A control box hangs on a round column, on two saddles set 244 mm apart in height. Behind the column, each saddle needs a counterpart that holds it there. That makes four a year.

The column is 76 mm aluminium tube and may not be drilled for this. Each saddle covers its half of the column up to 1 mm short of the column's centre plane. It is 114 mm wide and 20 high. On that face it has an M6 thread, 13 mm deep, 50 mm to either side of the column's axis.

The box weighs about 6 kg, and its door is 200 mm from the column's axis. Someone may lean sideways on it with 250 N, and it must not turn on the column.

The sideways push is what counts: 250 N at 0.2 m is 50 N m, or 25 N m on each clamp. With a friction of 0.15 on a radius of 38 mm, each of the two screws must pull with 25 / (0.15 × 4 × 0.038) = 1.1 kN. That is easy for M6.

The strap is a half ring with two ears, milled from 6061-T6 and 20 mm high like the saddle. Its inside has the column's own diameter. It stops 1 mm short of the centre plane, so a gap of 2 mm stays between the halves and the screws always grip the tube.

The ring is 5 mm thick; at 1.1 kN the pull alone gives 1,100 / (5 × 20) = 11 MPa. The screws sit 11 mm further out than the ring, so bending beside the ears adds at most 1,100 × 11 / 83 = 145 MPa. Together that is 156 MPa, and 6061-T6 yields at about 276 MPa. So the strap sets the limit, not the screws: the usual 10 N m on an M6 would pull with about 8 kN and bend the strap for good. Tighten them to 1.8 N m, with medium threadlocker: that gives 1.8 / (0.2 × 0.006) = 1,500 N, enough for the push, and 213 MPa in the strap. The ears are 10 mm thick, with 6.6 mm holes, and fillets of 3.2 mm join them to the ring.

The part in build123d (millimetres):

```python
"""Box strap. The column's axis is y, and z points away from the box."""

from build123d import *

COLUMN_D = 76
SADDLE_W = 114
SADDLE_H = 20
SADDLE_SCREW_Y = 50
CLEAR = {3: 3.4, 4: 4.5, 5: 5.5, 6: 6.6, 8: 9}
DOWN = (Align.CENTER, Align.CENTER, Align.MAX)


def hole(d, depth):
    Cylinder(d / 2, depth, align=DOWN, mode=Mode.SUBTRACT)


with BuildPart() as strap:
    with BuildSketch(Plane.XZ) as outline:
        Circle(COLUMN_D / 2 + 5)
        Rectangle(SADDLE_W, 2 * 11)
        fillet([v for v in outline.vertices() if abs(v.X) < SADDLE_W / 2 - 1], 3.2)
        Circle(COLUMN_D / 2, mode=Mode.SUBTRACT)
        with Locations((0, 1)):
            Rectangle(2 * SADDLE_W, SADDLE_W, align=(Align.CENTER, Align.MAX), mode=Mode.SUBTRACT)
    extrude(amount=SADDLE_H / 2, both=True)
    with Locations(*[(side * SADDLE_SCREW_Y, 0, 11) for side in (1, -1)]):
        hole(CLEAR[6], 10)

result = strap.part
```
